Five plain panels close the sides of a drone's hexagonal body against dust and drips, so we need 1000 a year. Each stands upright between two decks whose inner faces are 43 mm apart; the decks are 2 mm thick.

Measured from the panel's middle, both decks have slots centred 39 mm to left and right. A slot is 1.25 wide, with a straight part 7.5 long and round ends.

At each end stands a hinge block with a vertical groove, 2 wide and 1.4 deep. Its mouth is 63 mm from the panel's middle, and the panel enters 30 degrees off square. The panel comes down these grooves from above and must stay upright by itself until the upper deck is lowered over it. It carries no flight load, only the push of a hand. Low mass and low cost matter most.

With only a hand's push to resist, 1 mm phenolic laminate is enough, and it slips into the 1.25 slots. The panel is milled flat from sheet.

It is 128 long, so each end reaches 1 mm past the groove's mouth. That holds it upright during assembly without a screw. The body is 43 high to fill the gap between the decks. Two 8 mm tabs on each long edge make it 47 over all, flush with the decks' outer faces.

A round cutter would leave a radius in the corner beside each tab and hold the panel off the deck. Reliefs of 2 mm diameter there let the long edge seat. The tab tips and the panel's ends have 0.4 chamfers, which help them find slots and grooves when several panels must enter the upper deck at once.

The part in build123d (millimetres):

```python
"""Side panel."""

from build123d import *

LEAD_IN = 0.4
PLATE_T = 2
PLATE_GAP = 43
PANEL_T = 1
PANEL_L = 128
TAB_W = 8
TAB_X = 39
TAB_RELIEF_D = 2
WINDOW, WINDOW_X, WINDOW_R = 15, -29.5, 1
window = False

with BuildPart() as panel:
    with BuildSketch() as outline:
        Rectangle(PANEL_L, PLATE_GAP)
        with GridLocations(2 * TAB_X, 0, 2, 1):
            Rectangle(TAB_W, PLATE_GAP + 2 * PLATE_T)
        chamfer([v for v in outline.vertices() if abs(v.Y) > (PLATE_GAP + PLATE_T) / 2 or abs(v.X) > TAB_X + TAB_W], LEAD_IN)
        with GridLocations(2 * TAB_X, 0, 2, 1):
            with GridLocations(TAB_W + TAB_RELIEF_D, PLATE_GAP, 2, 2):
                Circle(TAB_RELIEF_D / 2, mode=Mode.SUBTRACT)  # lets the panel seat beside its tabs
        if window:
            with Locations((WINDOW_X, 0)):
                RectangleRounded(WINDOW, WINDOW, WINDOW_R, mode=Mode.SUBTRACT)
    extrude(amount=PANEL_T)

result = panel.part
```
